A robot vacuum cleaner charges by driving over a dock, whose sprung contacts press up against two pads on its underside. This is one of those pads.

- Datum: the pad's centre, on the flat underside of a plastic floor 3.5 mm thick. That underside is 9 mm above the ground.
- The flat measures 27.9 mm across the robot by 22.9 mm along it.
- Two slots pass through the floor, 11.8 mm to each side of the centre. Each is 1.3 mm wide and 6.4 mm long, its length running fore and aft.
- The contact may land 8 mm off centre sideways and 6 mm fore or aft, and wipes along the pad each time.
- It carries 0.6 A at 19 V. A wire is soldered to it inside the robot.
- It must stay put without screws or glue.
- Indoor air and damp floors.
- 600,000 a year.

The pad must conduct, take solder and resist wiping, so it is 0.4 mm brass, stamped and then plated with 5 µm of nickel. At 600,000 a year a press tool that blanks and bends it is easily justified.

The face is 22 × 18 mm. That covers the contact's 8 and 6 mm of scatter with 3 mm to spare on each side, and stays within the flat. Its corners have a 2 mm radius.

Two tabs, 6 mm wide, go up through the slots with 0.2 mm of play at each edge. Once the pad is in place they are folded inward over the floor and overlap it by about 2.6 mm. That holds the pad without any other part and gives the wire a place for solder. The bends have an inside radius of 0.4 mm, equal to the thickness, which this brass takes without cracking.

The model, in build123d:

```python
"""Charging pad, as fitted. z = 0 is the face that the contact wipes, 0.4 below the floor's underside; z points up."""

import math
from build123d import *

PLATE = 2.5  # the floor's thickness away from the pad
SOLE = 10
FLOOR = SOLE + PLATE
CHARGE_SIZE = (22, 18)
CHARGE_T = 0.4
CHARGE_Z = 9
CHARGE_TAB = 6
folded = True

t, x, top = CHARGE_T, CHARGE_SIZE[0] / 2, CHARGE_T + FLOOR - CHARGE_Z
with BuildPart() as contact:
    with BuildSketch():
        RectangleRounded(*CHARGE_SIZE, 2)
    extrude(amount=t)
    with BuildSketch(Plane.XZ):
        with BuildLine():
            rise = [(x + 0.8, top + t / 2), (x - 2.5, top + t / 2)] if folded else [(x + 0.8, top + t / 2 + 3.3 - (2 - math.pi / 2) * 1.5 * t)]
            FilletPolyline((x - 1, t / 2), (x + 0.8, t / 2), *rise, radius=1.5 * t)
        trace(line_width=t)
        mirror(about=Plane.YZ)
    extrude(amount=CHARGE_TAB / 2, both=True)

result = contact.part
```
